Water must not creep under the cable hood on top of a motor. The hood covers a joint between two housing parts, so the metal below may have a slight step. Measure in mm from the midpoint between the hood's screws, x rearward.

1. The hood's recess runs from x = -14.7 to 5.7 and is 26.4 wide. With the hood screwed down it is 1.0 high.
2. Two metal sleeves, 3.5 across, stand on the housing at y = ±11.3.
3. A plug, 14.4 wide and 4 thick, passes through at x = 1.1. It enters the housing by a window 16.1 wide and 4.8 long, centred on the plug.
4. The housing joint crosses at x = -3.
5. Housing temperature reaches 100 °C; protection is against drips.
6. Make 20,000 a year.

A soft sheet can follow the step at the joint, so I die-cut the gasket from closed-cell EPDM sponge foam, which bears 120 °C and takes up no water.

It is 1.5 mm thick and is squeezed to 1.0 mm, a third of its thickness. The outline stays 0.1 mm inside the recess all round, so no edge is caught under the hood's rim.

The sleeves must stand on bare metal. Notches 4 mm wide, open to the sides, let them through. The notches end 9.3 mm from the centre line, which keeps about 2 mm of foam between them and the plug. The housing's window reaches 8.05 mm from the centre line, so only about 1.25 mm of that foam lies on metal. This is the narrowest place of the seal, and it has only drips to keep out. The plug's hole is cut to the plug's own size, so the foam closes round it.

The part in CadQuery (millimetres):

```python
"""Power gasket."""

import cadquery as cq

STACK_Z = 25
SHEET = 0.5
SHEETS = 72
STACK_L = SHEET * SHEETS
OUTER_CHEEK_H = 7.5
BOARD_T = 1.6
RING_BOARD_Z = STACK_Z + STACK_L + OUTER_CHEEK_H
POT_COVER = 0.8
POT_REAR_Z = RING_BOARD_Z + BOARD_T + POT_COVER
HEADER_T = 4.4
INSERT_W = 14.4
INSERT_T = 4
HEADER_Z = POT_REAR_Z + HEADER_T / 2
HOOD_W = 28
HOOD_SCREW_Y = 11.3
POWER_HOOD_Z = 72
POWER_FRONT = -15.5
POWER_BACK = 6.5
POWER_PORT = (HEADER_Z - POWER_HOOD_Z, 0)
GASKET_T = 1.5
GASKET_PLAY = 0.1
RIM_T = 0.8
SLEEVE_NOTCH = 4


def plate(corners, thickness):
    """A plate through corners (u, v, radius)."""
    body = cq.Workplane("XY").polyline([c[:2] for c in corners]).close().extrude(thickness)
    for u, v, radius in corners:
        body = body.edges(cq.selectors.NearestToPointSelector((u, v, thickness / 2))).fillet(radius)
    return body


def both_sides(corners):
    """Corners and their mirror image in the u axis."""
    return corners + [(u, -v, r) for u, v, r in corners[::-1]]


def power_plan(inset=0):
    return both_sides([(POWER_BACK - inset, HOOD_W / 2 - inset, 2.4 - inset), (POWER_FRONT + inset, HOOD_W / 2 - inset, 0.8)])


def power_gasket_corners():
    """The hood's rebate, notched for its sleeves."""
    (back, side, _), front, *_ = power_plan(RIM_T + GASKET_PLAY)
    notch, root = SLEEVE_NOTCH / 2, HOOD_SCREW_Y - SLEEVE_NOTCH / 2
    return both_sides([(back, side, 1.5), (notch, side, 0.5), (notch, root, notch - 0.1), (-notch, root, notch - 0.1), (-notch, side, 0.5), front])


def insert_corners():
    """The hole in the power gasket, close round the plug."""
    x = POWER_PORT[0]
    return both_sides([(x + INSERT_T / 2, INSERT_W / 2, 0.5), (x - INSERT_T / 2, INSERT_W / 2, 0.5)])


result = plate(power_gasket_corners(), GASKET_T).cut(plate(insert_corners(), GASKET_T))
```
